A robot's turret has to be set to zero on its base with a Ø4 gauge pin. We need the fixed half of that pair.

It stands on a flat on the base with two M6 threads, 14 mm deep, 32 mm apart and 241 mm from the turning axis. Heights count from this flat. The turret's rim has a radius of 227 mm and starts at 100 mm; its radial Ø4 hole is at 106 mm. Lugs on the turret sweep over everything from 116 mm upward. Up to 58 mm above the flat, the base's drum reaches a radius of 221 mm.

There is no working load, only a pin pushed in by hand and the odd knock. Number needed: 400 a year.

The pin hole must stand 106 mm above the seat, close to a turning rim and under sweeping lugs. One piece milled from 6061-T6 does this with no joint but the one on the base.

The foot is 18 x 52 mm and 45 mm high, for stiffness. Above it only a 4 mm blade continues, on the side toward the turret. Its face stands at 231 mm radius, 4 mm from the rim. It ends at 110 mm, which leaves 6 mm under the lugs.

The Ø4 hole is reamed through the blade at 106 mm, so the pin passes straight into the turret. Two M6 x 50 screws go down through the foot, with heads sunk 7 mm; 12 mm of thread enters the base. Nothing else locates the foot, and the Ø6.6 screw holes let it shift 0.3 mm each way. At the rim that is 0.08°, or 2.7 mm at the robot's reach of 2,040 mm. So the turret must first be measured to zero on its base and the pin put through both holes; only then are the screws tightened. In height the screw holes give nothing, and the base's flat is left as cast: it can be a millimetre off, and then the pin doesn't enter the turret. So the base needs stock on this flat, to be milled 0.5 mm low, and shims under the foot must bring both holes level before the pin goes in. The screws then still enter 11.5 mm of thread. An index that has been loosened must be set again in the same way.

CAD program (FreeCAD, mm):

```python
"""J1 index."""

import math
import FreeCAD as App
import Part
from FreeCAD import Vector

CLEARANCE = {4: 4.5, 5: 5.5, 6: 6.6, 8: 9, 10: 11, 12: 13.5, 16: 17.5, 20: 22}
HEAD = {4: 7, 5: 8.5, 6: 10, 8: 13, 10: 16, 12: 18, 16: 24}  # ISO 4762


def oblong(x0, x1, y0, y1, low, high):
    return Part.makeBox(x1 - x0, y1 - y0, high - low, Vector(x0, y0, low))


def clear(places, size, depth, sink_depth):
    down = Vector(0, 0, -1)
    sink = math.ceil(HEAD[size] * 1.1)
    tools = []
    for place in places:
        tools.append(Part.makeCylinder(CLEARANCE[size] / 2, depth, place, down))
        tools.append(Part.makeCylinder(sink / 2, sink_depth, place, down))
    return tools


def zero_hole(place, direction):
    """Each joint has one in both its links. The pins of the mastering gauge enter the pair only when the joint stands at zero"""
    return Part.makeCylinder(4 / 2, 7, place, direction)


BOX_HEIGHT = 158
J1_ZERO = 264
INDEX = dict(back=-8, front=10, half=26, foot=45, blade=4, height=110)
INDEX_HOLES = clear([Vector(0, y, INDEX["foot"]) for y in (-16, 16)], 6, INDEX["foot"] + 0.5, 7)
INDEX_ZERO = zero_hole(Vector(INDEX["front"], 0, J1_ZERO - BOX_HEIGHT), Vector(-1, 0, 0))

i = INDEX
foot = oblong(i["back"], i["front"], -i["half"], i["half"], 0, i["foot"])
blade = oblong(i["front"] - i["blade"], i["front"], -i["half"], i["half"], i["foot"], i["height"])
index = foot.fuse(blade).removeSplitter()
for tool in INDEX_HOLES + [INDEX_ZERO]:
    index = index.cut(tool)

result = index.removeSplitter()
Part.show(result)
```
